- Carries the lower pivot of a furnace door and the pin that stops the door at 120 degrees.
- Datum: pivot axis; x right, y to the rear.
- It is fixed on a 3 mm steel deck whose outline ends at x = 15.5 and y = -25, with a 22 mm chamfer across that corner. The case's front is at y = 40.
- The door's underside is 10 mm above the deck. A 2.5 mm washer and a 1.5 mm bush flange lie between it and this part.
- Pivot pin, 11.88 mm, at the datum, for a 12 mm bush in the door; stop pin, 12 mm, at (-21.7, -12.5). Both are welded in from below with a 3 mm bevel. The door has no earth bond but its bare hinge pins and bushes.
- Loads: door weight 180 N. A 200 N push on the open door, 562 mm from the pivot, against the stop 25 mm from it.
- 60 a year.

The push on the open door is the hard case: 200 x 562 / 25 = 4.5 kN on each pin. The gap under the door, less washer and flange, leaves 6 mm, and I use all of it. The pins' bevels take 3 mm of their seats, so direct bearing alone is 4,500 / (12 x 3) = 125 MPa. The door bears on the pins above the plate and also tips them, which their welds must hold; I take S355 and leave that joint to a test.

The plate is 46 x 60 mm. It follows the deck's edge and chamfer, so that nothing sticks out under the door's corner, and it stops 5 mm short of the case.

It is laser-cut from plate, but both pin seats are drilled and reamed: a laser-cut hole isn't round or square enough for them. Reaming alone doesn't stand the pivot upright: its pin has 0.12 mm of play in the seat, and on the 3 mm that the bevel leaves it could lean by 0.12 / 3 x 18 = 0.7 mm over the 18 mm that it stands up. So a jig must hold it square while it is welded. After the pins are in, the plate is welded to the deck and coated with it, with the pivot pin masked: paint would fill its 0.12 mm of play in the bush, and cut the door's bond to earth.

The part in build123d (millimetres):

```python
"""Lower hinge plate."""

import math
from build123d import *

WIDTH, DEPTH, FRONT, CHAMFER = 625, 580, 65, 22
HALF = WIDTH / 2
TB = 2
DOOR_BACK = -5
PIVOT = (297, -40)
PIN_D = 12
STOP_R = 25
STOP_FROM = 210
HINGE_T = 6
UP = (0, 0, 1)
STANDING, HANGING = ((Align.CENTER, Align.CENTER, end) for end in (Align.MIN, Align.MAX))
CUT = Mode.SUBTRACT


def on(point, way, x=None):
    """A place at the point, with its z along the way."""
    return Location(Plane(point, x_dir=x, z_dir=way))


def boss(points, way, d, length, mode=Mode.ADD):
    with Locations(*[on(p, way) for p in points]):
        Cylinder(d / 2, length, align=STANDING, mode=mode)


def drill(points, way, d, depth):
    boss(points, way, d, depth, CUT)


def run(section, axis, start, end, mode=Mode.ADD):
    """Extrudes a section along an axis. It is drawn in y, z for "x"; in x, z for "y"; in x, y for "z"."""
    plane = {"x": Plane.YZ.offset(start), "y": Plane.XZ.offset(-end), "z": Plane.XY.offset(start)}[axis]
    extrude(plane * section, amount=end - start, dir=plane.z_dir, mode=mode)


def nose(back, inset=0):
    """The corners of the chamfered front, from the left side round to the right."""
    x, y, c = HALF - inset, inset - FRONT, CHAMFER - inset * (2 - math.sqrt(2))
    return [(-x, back), (-x, y + c), (c - x, y), (x - c, y), (x, y + c), (x, back)]


def plan(back, inset=0, x0=-HALF, x1=HALF):
    """The body's outline from above, between x0 and x1."""
    with BuildSketch() as section:
        Polygon(*nose(back, inset), align=None)
        fillet(section.vertices().filter_by(lambda v: v.Y < back - 1), inset or 2 * TB)
        with Locations(((x0 + x1) / 2, 0)):
            Rectangle(x1 - x0, 3 * DEPTH, mode=Mode.INTERSECT)
    return section.sketch


STOP_PIN = (PIVOT[0] + STOP_R * math.cos(math.radians(STOP_FROM)), PIVOT[1] + STOP_R * math.sin(math.radians(STOP_FROM)))

with BuildPart() as plate:
    run(Pos(-PIVOT[0], -PIVOT[1]) * plan(DOOR_BACK, 0, HALF - 46), "z", 0, HINGE_T)
    drill([(0, 0, 0)], UP, PIN_D, HINGE_T)
    drill([(STOP_PIN[0] - PIVOT[0], STOP_PIN[1] - PIVOT[1], 0)], UP, PIN_D, HINGE_T)

result = plate.part
```
